The hose end of a small buffered cup holder needs a cap that travels with the rod and stops it. Datum: the face toward the rod.

- Rod: M7 x 0.75 socket, threaded to 12.5 mm deep, with a counterbore 7.3 mm wide and 2 mm deep for an O-ring 5.5 x 1.
- Sleeve end, in the datum plane at rest: flat from a 9 mm hexagon hole out to 13.6 mm. The cap lands here with up to 40 N.
- Hose fitting: M6, 6 mm of thread, tightened to 2 N·m with a second spanner on the cap, which must stay tight in the rod.
- Air way: 4 mm.

The assembled holder is screwed cap first through an M16 x 1 tapping, 14.9 mm inside, so the cap must pass. It works in a dry, dusty hall; 4,000 a year are needed.

Hexagon bar, 12 mm across flats, gives the spanner a grip without milling. Its corners are trimmed to 13.2 mm, which passes the 14.9 mm tapping. The body is 16 mm long.

The inner face is flat out to 11.6 mm. Round the hexagon hole that leaves about 33 mm² on the sleeve, so 40 N is little over 1 MPa.

The 10 mm stud has a relief 5.7 mm in diameter for the O-ring, squeezed by 20 % in the socket. I tighten it to 2.5 N·m, above the hose fitting's 2. That is about 1.8 kN, or 138 MPa in the neck round the 4 mm bore, which free-cutting steel takes.

The M6 port is tapped 2.5 mm past its 6 mm of full thread. A 1 mm chamfer leaves an 11.2 mm face for the fitting. The piece is turned and nickel plated.

The part in build123d (millimetres):

```python
"""Small cap. Stud M7 x 0.75 for the rod below, vacuum port M6 (ISO 261) above. Origin: the face that lands on the sleeve."""

from collections import namedtuple
from math import radians, tan
from build123d import *

Thread = namedtuple("Thread", "name d pitch core_d angle")
m7 = Thread("M7 x 0.75", 7, 0.75, 6.3, 60)
m6 = Thread("M6", 6, 1, 5, 60)  # ISO 261
thread_lead = 0.7  # chamfer at the start of a thread, in pitches
m6_depth = 6
tap_overrun, drill_overrun = 2.5, 2  # the tap's lead goes past the full thread, and the drill past the tap
Stud = namedtuple("Stud", "thread length neck_d neck_width gland_d ring_bore ring_cord")
small_cap_stud = Stud(m7, length=10, neck_d=5.7, neck_width=1.85, gland_d=7.3, ring_bore=5.5, ring_cord=1)
fine_edge = 0.2  # edge break and lead-in beside narrow seats
hex_bevel = 20  # cone that takes the corners off a hexagon's face
drill_point = 118
small_air_d = 4
small_cap_flats, small_cap_corners, small_cap_length, small_cap_edge = 12, 13.2, 16, 1


def half_section(points):
    """The face inside (radius, z) points, in the XZ plane."""
    with BuildSketch(Plane.XZ) as section:
        Polygon(*points, align=None)
    return section.sketch


def hexagon(flats, z=0):
    with BuildSketch(Plane.XY.offset(z)) as section:
        RegularPolygon(flats / 2, 6, major_radius=False)
    return section.sketch


def bevel(flats, d, z=0, way=1):
    """Outline of the cone on a hexagon's face at z, out to the diameter d."""
    face = flats / 2 - fine_edge
    return [(face, z), (d / 2, z + way * (d / 2 - face) * tan(radians(hex_bevel)))]


def stud(joint, z=0, way=1):
    """Outline of a male thread from its shoulder at z to its tip, with the relief in which the O-ring lies."""
    r, neck, lead = joint.thread.d / 2, joint.neck_d / 2, thread_lead * joint.thread.pitch
    outline = [(neck, 0), (neck, joint.neck_width), (r, joint.neck_width), (r, joint.length - lead), (r - lead, joint.length)]
    return [(radius, z + way * h) for radius, h in outline]


def tapped_end(size, depth, air, z=0, way=1):
    """Outline from the end of a thread that is tapped to depth from z, through its tap drill, to the air's bore."""
    core, drilled = size.core_d / 2, depth + drill_overrun
    outline = [(size.d / 2, depth), (core, depth), (core, drilled), (air / 2, drilled + (core - air / 2) / tan(radians(drill_point / 2)))]
    return [(radius, z + way * h) for radius, h in outline]


def port(size, depth, air, z=0, way=1):
    """Outline of a hose fitting's port with full thread to depth, from its mouth at z to the air's bore."""
    return [(size.d / 2 + fine_edge, z), (size.d / 2, z + way * fine_edge), *tapped_end(size, depth + tap_overrun, air, z, way)]


r = small_cap_corners / 2
with BuildPart() as part:
    extrude(hexagon(small_cap_flats, -small_cap_stud.length), small_cap_stud.length + small_cap_length)
    revolve(half_section([
        (small_air_d / 2, -small_cap_stud.length), *stud(small_cap_stud, way=-1)[::-1],
        *bevel(small_cap_flats, small_cap_corners), (r, small_cap_length - small_cap_edge), (r - small_cap_edge, small_cap_length),
        *port(m6, m6_depth, small_air_d, small_cap_length, -1)]), Axis.Z, mode=Mode.INTERSECT)

result = part.part
```
